When a breaker opens, its main shaft must be braked by an oil buffer and then come to rest on a firm stop. Two equal arms on the shaft do this, one on each side of a roller.

Take y to the rear and z up from the shaft's axis, with the breaker open. The shaft is 35 mm across. The roller, 20 mm across and 17 mm wide, turns on a 12 mm pin at y 36.5, z −5.8. It pushes the buffer's rod down by 11.5 mm of its 12.5 mm stroke. The buffer stands in a steel post, 30 mm outside and 20 mm inside, centred at y 37, with its top at z −15.8. That top is the stop.

A second 12 mm pin, at y 0, z 36, holds a light catch off. Both pins leave room sideways from 8.5 to 16.75 mm off the roller's middle.

The springs release 41 J at most. 4,000 arms a year.

If all 41 J went into the buffer, the mean force would be 41 / 0.0115 = 3.6 kN, or 1.8 kN for each arm. An 8 mm plate of S355 fills the room beside the roller and takes the pin with 1,800 / (12 × 8) = 19 MPa. Bending just outside the shaft is about 27 MPa. The plate is cut by laser and welded to the shaft; then the pin holes of the pair are reamed in line.

Under the roller's pin, each arm has a flat 10 mm below the pin's centre, level with the roller's lowest point. The arms therefore land on the post just as the rod is pushed flush with it, with 1 mm of the buffer's stroke unused. The buffer never strikes its own end.

The web toward the roller starts 7 mm above the shaft's axis. Drawn straight from the 48 mm hub, its lower edge would hit the post before the flat came down. A second lobe carries the catch's pin.

The part in OpenSCAD (millimetres):

```openscad
// Buffer arm. One on each side of the buffer's roller; their flats come to rest on the stand.
// Drawn flat about the shaft's axis: x here is the brief's y, to the rear, and y is its z, up; z runs along the shaft.

$fn = 96;

MAIN_D = 35;
ARM_HUB_R = 24;
PIN_D = 12;
BUFFER_R = 37;
BUFFER_ANGLE = 9;
BUFFER_ROLLER_R = 10;
buffer_pin = BUFFER_R * [cos(BUFFER_ANGLE), -sin(BUFFER_ANGLE)]; // the roller meets the buffer as far above the shaft's level, and so pushes it straight down
BUFFER_LAND = [12, 8]; // the flat under each buffer arm, before and behind its pin
HEAVY_ARM_T = 8;
catch_pin = [0, 36]; // it holds the catch off while the breaker is open

// The face inside a belt laid round two circles
module belt(a, ra, b, rb) {
    hull() {
        translate(a) circle(ra);
        translate(b) circle(rb);
    }
}

// A rectangle between two opposite corners, with rounded corners
module window(u0, v0, u1, v1, radius) {
    offset(r = radius)
        translate([u0 + radius, v0 + radius])
            square([u1 - u0 - 2 * radius, v1 - v0 - 2 * radius]);
}

// Holes right through the piece, along z
module holes(d, places) {
    for (place = places)
        translate(place) circle(d = d);
}

linear_extrude(HEAVY_ARM_T)
    difference() {
        union() {
            belt([0, 0], ARM_HUB_R, catch_pin, BUFFER_ROLLER_R);
            belt([0, 7], ARM_HUB_R - 7, buffer_pin, BUFFER_ROLLER_R);
            translate(buffer_pin)
                window(-BUFFER_LAND[0], -BUFFER_ROLLER_R, BUFFER_LAND[1], 0, 2);
        }
        holes(MAIN_D + 0.1, [[0, 0]]);
        holes(PIN_D, [buffer_pin, catch_pin]);
    }
```
